On a survey boat, an upright 25.4 mm aluminium pole with 1.6 mm wall carries a satellite receiver and a depth sounder, up to 2.5 kg in all. It must not slip when the boat hits a wall at 10 g, which is 245 N along the pole at worst. A fixed block already holds the rear half of the pole. Design the front half of this clamp, which comes off when the instruments are changed. The block stands on a plate and is 64 mm wide and 34 high. Its front face lies 0.5 mm behind the pole's axis, and it has two M6 threads 22 mm either side of the axis, 17 mm above the plate. Salt spray and wet hands are normal; 150 a year.

I mill the cap from 6061-T6 and anodise it against salt. It matches the block's 64 mm width and carries the other half of the 25.4 mm bore. Its face stops 0.5 mm short of the axis, so a 1 mm gap stays open and the screws squeeze the pole before the faces meet.

Two M6 screws at 3 N m give about 2,500 N each. With friction of 0.15 on both halves the pole holds 2 x 0.15 x 5,000 = 1,500 N, six times the knock.

The cap's outer face is 20 mm from the axis, which leaves 7.3 mm behind the bore. Even if the pole pressed only there, 2,500 x 22 over 32 x 7.3² / 6 is 194 MPa, below the roughly 275 MPa at which this alloy yields. The height is 32 mm, 1 mm short of the block at each end, so the cap never rubs on the plate. The 6.6 mm holes let the screws pass freely, and the outer corners are rounded to 3 mm for hands.

CAD program (CadQuery, mm):

```python
"""Pole cap. The pole's axis is x = y = 0, -y points to the front, and z = 0 is the cap's underside, 1 mm above the plate."""

import cadquery as cq

SIDES = (1, -1)  # port, starboard
CLEAR = {3: 3.4, 4: 4.5, 5: 5.5, 6: 6.6}
POLE_D = 25.4
CLAMP_W = 64
CLAMP_H = 34
CLAMP_CAP = 20
CLAMP_GAP = 1
CLAMP_BOLT = 22

CAP_HEIGHT = CLAMP_H - 2

pole = cq.Workplane("XY").circle(POLE_D / 2).extrude(CAP_HEIGHT)

bolts = (
    cq.Workplane("XZ", origin=(0, 0, CAP_HEIGHT / 2))
    .pushPoints([(s * CLAMP_BOLT, 0) for s in SIDES])
    .circle(CLEAR[6] / 2)
    .extrude(CLAMP_CAP + 1)
)

cap = (
    cq.Workplane("XY")
    .box(CLAMP_W, CLAMP_CAP - CLAMP_GAP / 2, CAP_HEIGHT, centered=(True, False, False))
    .translate((0, -CLAMP_CAP, 0))
    .edges("|Z and <Y")
    .fillet(3)
    .cut(pole)
    .cut(bolts)
)

result = cap
```
